Mud and stones packed beside the track's front idler will wear out its shaft seals. We want a shield at each end of the idler's hub.

The idler turns on a fixed shaft held between two arms. Datum: the inner face of an arm, on the shaft's axis. The hub, 120 mm in diameter, ends 18 from that face. A fixed seal collar, also 120 across, fills the space between, and the seal's gap is right beside the hub's end. The arm is only 150 high round the shaft, so it covers little of the area. The track's inner face runs at a radius of 358.

The shield must come away with the arm, leaving the collar on the shaft. Nothing loads it but mud and stray stones. Count on 40 a year.

A flat ring does the job, laser-cut from 6 mm S355 and welded to the arm's inner face.

Its outside diameter is 380 mm. That reaches 115 mm past the arm's edge above and below the shaft, so dirt from beside the track meets steel before it gets near the seal. It still leaves 168 mm to the track.

The 130 mm hole clears the collar by 5 mm all round. Arm and ring can so be drawn off together along the shaft, while the collar and its seal stay in place.

At 6 mm thick, the ring leaves 12 mm to the turning hub's end.

The part in CadQuery (millimetres):

```python
"""Idler guard. It shields the idler's seal. The shaft's axis is y; the origin lies in the middle of the ring's thickness, 3 mm from the arm's inner face."""

import cadquery as cq

IDLER_GUARD = (380, 130, 6)

result = (
    cq.Workplane("XZ")
    .circle(IDLER_GUARD[0] / 2)
    .circle(IDLER_GUARD[1] / 2)
    .extrude(IDLER_GUARD[2] / 2, both=True)
)
```
